Users of a mini centrifuge watch the tubes through this cover, which must also stop a loose 3 g tube with 1.9 J. From the spin axis and the bench: the rotor's upper rim is 91 mm up at a radius of 26 mm, with tube caps above it, and the machine may be 120 mm high. The cover turns on a 2.5 mm pin 68 mm behind and 36.5 mm up, between lugs 37 mm apart with an O-ring squeezed to 1.25 mm inside each, and must stop a little past upright against a wall 3 mm ahead of the pin; a push on its edge puts 300 N there. A 9 mm long torsion spring sits mid-pin. Shut, it rests on an arched seam of 310 mm radius, its crest 43.5 mm up and 10 mm ahead. Inside the seam's front runs a channel, open at the top, between radii of 65.1 and 69.8 mm; its floor is 25.5 mm up in front and rises at 29° toward the rear. In front it must press two half-round pegs of 4.2 mm radius, 18.4 mm either side, 2.5 mm down from 36.7 mm, and be held by a 5 mm wide hook whose underside is 30.7 mm up and which reaches 69.7 mm forward. Ethanol wipes are routine; 20,000 a year.

It has to be clear and take a blow, so it is moulded in polycarbonate. The dome is 2 mm thick, 3 mm at the flat rear, and peaks at 107.5 mm, which leaves about 7 mm over the rotor's rim for the caps.

The front edge runs down as a tongue. Two round-topped notches in it press the pegs, and the hook enters a 7.4 x 5.5 mm eye. An eye needs no lug behind the tongue, so the inside stays smooth and draws from the mould; one slide forms it.

Two 12 mm knuckles carry the hinge, with the spring between them. Their 9.5 mm heels land on the rear wall at 100° and take the 300 N. A pad, a bridge over the spring and six gussets, which run up the rear wall to about 20 mm above the pin, spread that load. Two notches in the rear rim take the spring's legs.

The part in FreeCAD (millimetres):

```python
"""Lid. Drawn shut."""

import FreeCAD as App
import Part
from FreeCAD import Vector
from math import acos, cos, radians, sin, sqrt, tan

PLAY = 0.3
BACK_Y = 65
LID_BACK_Y = 63
BACK_LEAN = 2
RIM_Y, RIM_Z, RIM_R = -10, 43.5, 310  # crest and radius of the arched seam under the lid
PEG_X, PEG_Z, PEG_R = 18.4, 32.5, 4.2
DOME_R, DOME_Y, DOME_Z, DOME_TOP, LID_WALL, LID_BACK_WALL, LID_CORNER = 74.9, -0.7, 7, 107.5, 2, 3, 12
TONGUE_IN, TONGUE_OUT, TONGUE_Z, TONGUE_SLOPE = 67.9, 69.6, 26.5, 29
EYE_Z, EYE_W, EYE_H = 30.5, 7.4, 5.5
HINGE_Y = 68
HINGE_Z = 36.5
LID_OPEN = 100
PIN_D = 2.5
PIN_L = 55
PIN_PLAY = 0.2
LUG_W, KNUCKLE_R, KNUCKLE_W, HEEL_L, PAD_W, GUSSET_H = 9, 3.4, 12, 9.5, 52, 24
BRIDGE_Z = HINGE_Z + 3.2
RING_GAP = 1.25
RING_X = PIN_L / 2 - LUG_W - RING_GAP / 2
KNUCKLE_X = RING_X - (RING_GAP + KNUCKLE_W) / 2
COIL_WIRE = 0.6
COIL_R = 2.5
COIL_PITCH = 1
LEDGE_SLOPE = 13
COIL_ANGLE = 8 * 360 + 180 + LEDGE_SLOPE - LID_OPEN
COIL_L = COIL_PITCH * COIL_ANGLE / 360
LEG_NOTCH_R, LEG_NOTCH_Z = 1, 37
PEG_TRAVEL = 2.5
SIDES = (-1, 1)
X_AXIS, Z_AXIS = Vector(1, 0, 0), Vector(0, 0, 1)


def back_y(z, y=BACK_Y):
    return y + (HINGE_Z - z) * tan(radians(BACK_LEAN))


def outline(points):
    """A face through corners (x, y, z)."""
    corners = [Vector(*p) for p in points]
    return Part.Face(Part.makePolygon(corners + corners[:1]))


def across(points, width=240):
    """An outline (y, z) extruded to both sides along x."""
    return outline([(-width / 2, y, z) for y, z in points]).extrude(Vector(width, 0, 0))


def behind(y):
    return across([(back_y(0, y), 0), (120, 0), (120, 120), (back_y(120, y), 120)])


def under_rim():
    # pointing to -x keeps the cylinder's seam line at its bottom, away from the lid
    return Part.makeCylinder(RIM_R, 240, Vector(120, RIM_Y, RIM_Z - RIM_R), Vector(-1, 0, 0))


def under_tongue():
    rise = lambda y: TONGUE_Z + (y + TONGUE_OUT) * tan(radians(TONGUE_SLOPE))
    return across([(-90, 0), (90, 0), (90, rise(90)), (-90, rise(-90))])


def arch(x, y, radius, top, bottom):
    """A round-topped opening whose sides have draft."""
    foot = radius + (top - radius - bottom) * tan(radians(2))
    rise = top - radius + radius * sin(radians(2))
    right = Vector(x + radius * cos(radians(2)), y, rise)
    left = Vector(x - radius * cos(radians(2)), y, rise)
    crown = Part.Arc(right, Vector(x, y, top), left).toShape()
    sides = Part.makePolygon([left, Vector(x - foot, y, bottom), Vector(x + foot, y, bottom), right])
    return Part.Face(Part.Wire([crown] + sides.Edges))


def crescent(profile):
    """The front part of a ring, whose underside slopes like the lid's tongue."""
    ring = outline([(r, 0, z) for r, z in profile]).revolve(Vector(0, 0, 0), Z_AXIS, 360)
    return ring.cut(under_tongue())


def hinge_bore(d, length=PIN_L + 2):
    return Part.makeCylinder(d / 2, length, Vector(-length / 2, HINGE_Y, HINGE_Z), X_AXIS)


def dome(inset=0, back_inset=0):
    width, height = DOME_R - inset, DOME_TOP - DOME_Z - inset
    top = Vector(0, DOME_Y, DOME_Z + height)
    ellipse = Part.Ellipse(top, Vector(width, DOME_Y, DOME_Z), Vector(0, DOME_Y, DOME_Z))
    angle = acos((20 - DOME_Z) / height)
    curve = Part.ArcOfEllipse(ellipse, 0, angle).toShape()
    foot = Vector(width * sin(angle), DOME_Y, 20)
    rest = Part.makePolygon([foot, Vector(0, DOME_Y, 20), top])
    profile = Part.Face(Part.Wire([curve] + rest.Edges))
    body = profile.revolve(Vector(0, DOME_Y, 0), Z_AXIS, 360)
    body = body.cut(behind(LID_BACK_Y - back_inset))
    back = max(body.Faces, key=lambda f: f.CenterOfMass.y)
    return body.makeFillet(LID_CORNER - inset, [e for e in back.Edges if not isinstance(e.Curve, Part.Line)])


def lid_room():
    """The dome's inside, which runs down into the tongue's with draft."""
    z = TONGUE_Z - 2
    low = TONGUE_IN + 0.1
    high = low - DOME_TOP * tan(radians(1))
    front = Part.makeCone(low, high, DOME_TOP, Vector(0, 0, z), Z_AXIS, 180).rotated(Vector(0, 0, 0), Z_AXIS, 180)
    rear = outline([(-low, 0, z), (low, 0, z), (high, 0, z + DOME_TOP), (-high, 0, z + DOME_TOP)]).extrude(Vector(0, 90, 0))
    return front.fuse(rear).common(dome(LID_WALL, LID_BACK_WALL))


def knuckle():
    """A knuckle about the pin; its heel lies on the housing's back when the lid is open."""
    barrel = Part.makeCylinder(KNUCKLE_R, KNUCKLE_W, Vector(-KNUCKLE_W / 2, 0, 0), X_AXIS)
    root = across([(0, -2.5), (0, KNUCKLE_R - 0.1), (-6, KNUCKLE_R + 1), (-6, -1), (-4.5, -1)], KNUCKLE_W)
    heel = across([(BACK_Y - HINGE_Y, 0), (back_y(HINGE_Z - HEEL_L) - HINGE_Y, -HEEL_L), (1, -HEEL_L), (KNUCKLE_R + 0.6, -2), (KNUCKLE_R - 0.1, 0.5)], KNUCKLE_W)
    heel = heel.rotated(Vector(0, 0, 0), X_AXIS, LID_OPEN)
    return barrel.multiFuse([root, heel]).removeSplitter()


def latch_eye():
    eye = Part.makeBox(EYE_W, 40, EYE_H, Vector(-EYE_W / 2, 0.5 - TONGUE_IN - 40, EYE_Z))
    return eye.makeFillet(0.8, [e for e in eye.Edges if e.BoundBox.YLength > 1])


def flare(x):
    """A root with 45 degree flanks, whose sides lean in by 5 degrees."""
    def section(z, inset):
        low = 4.2 - inset * (sqrt(2) + 1)
        high = 1.8 - inset * (sqrt(2) - 1)
        y0, y1 = LID_BACK_Y + inset, LID_BACK_Y + 2.4 - inset
        return outline([(x - low, y0, z), (x + low, y0, z), (x + high, y1, z), (x - high, y1, z)]).OuterWire

    return Part.makeLoft([section(HINGE_Z - 1, 0), section(HINGE_Z + 7, 8 * tan(radians(5)))], True, True)


def gusset(x):
    y, z = HINGE_Y + KNUCKLE_R, HINGE_Z + 1
    top = 1.2 - GUSSET_H / tan(radians(89.4))
    rib = outline([(x - 1.2, y, z), (x + 1.2, y, z), (x + top, y, z + GUSSET_H), (x - top, y, z + GUSSET_H)]).extrude(Vector(0, -12, 0))
    return rib.common(across([(LID_BACK_Y - 1, HINGE_Z + 1.2), (HINGE_Y + KNUCKLE_R + 2, HINGE_Z + 1.2), (LID_BACK_Y - 3, HINGE_Z + GUSSET_H)]))


lid = dome().cut(under_rim())
lid = lid.fuse(crescent([(66, TONGUE_Z - 1), (TONGUE_OUT - 0.7, TONGUE_Z - 1), (TONGUE_OUT - 0.2, EYE_Z - 0.5), (TONGUE_OUT, 44), (66, 44)])).removeSplitter()
lid = lid.cut(lid_room())
# notches that press the pegs down
for side in SIDES:
    notch = arch(side * PEG_X, -60, PEG_R + PLAY, PEG_Z + PEG_R - PEG_TRAVEL, 22)
    lid = lid.cut(notch.extrude(Vector(0, -12, 0)))
lid = lid.cut(latch_eye())

hinge = [knuckle().translated(Vector(side * KNUCKLE_X, HINGE_Y, HINGE_Z)) for side in SIDES]
# a pad, flared roots, a bridge over the spring and six gussets spread the knuckles' load
hinge.append(across([(LID_BACK_Y - 1, HINGE_Z - 1), (LID_BACK_Y + 0.9, HINGE_Z - 1), (LID_BACK_Y + 0.5, HINGE_Z + 8), (LID_BACK_Y - 1, HINGE_Z + 11)], PAD_W))
hinge += [flare(side * (KNUCKLE_X + KNUCKLE_W / 2 - 2)) for side in SIDES]
bridge = across([(LID_BACK_Y - 1, BRIDGE_Z), (HINGE_Y + 2.5, BRIDGE_Z), (HINGE_Y + 2.4, BRIDGE_Z + 2.8), (LID_BACK_Y - 1, BRIDGE_Z + 3)], 2 * KNUCKLE_X - KNUCKLE_W + 2)
corner = Vector(0, HINGE_Y + 2.4, BRIDGE_Z + 2.8)
hinge.append(bridge.makeFillet(1, [e for e in bridge.Edges if e.CenterOfMass.distanceToPoint(corner) < 0.01]))
hinge += [gusset(side * KNUCKLE_X + k * (KNUCKLE_W / 2 - 1.3)) for side in SIDES for k in (-1, 0, 1)]
lid = lid.multiFuse(hinge).removeSplitter()
lid = lid.cut(hinge_bore(PIN_D + PIN_PLAY))

# seat of the spring's moving leg, and a notch over the leg that lies on the ledge
seat = arch(COIL_L / 2, BACK_Y, 0.7, HINGE_Z + COIL_R + COIL_WIRE / 2, 30)
leg_notch = arch(-COIL_L / 2, BACK_Y, LEG_NOTCH_R, LEG_NOTCH_Z, 30)
for opening in (seat, leg_notch):
    lid = lid.cut(opening.extrude(Vector(0, -6, 0)))

result = lid.removeSplitter()
Part.show(result)
```
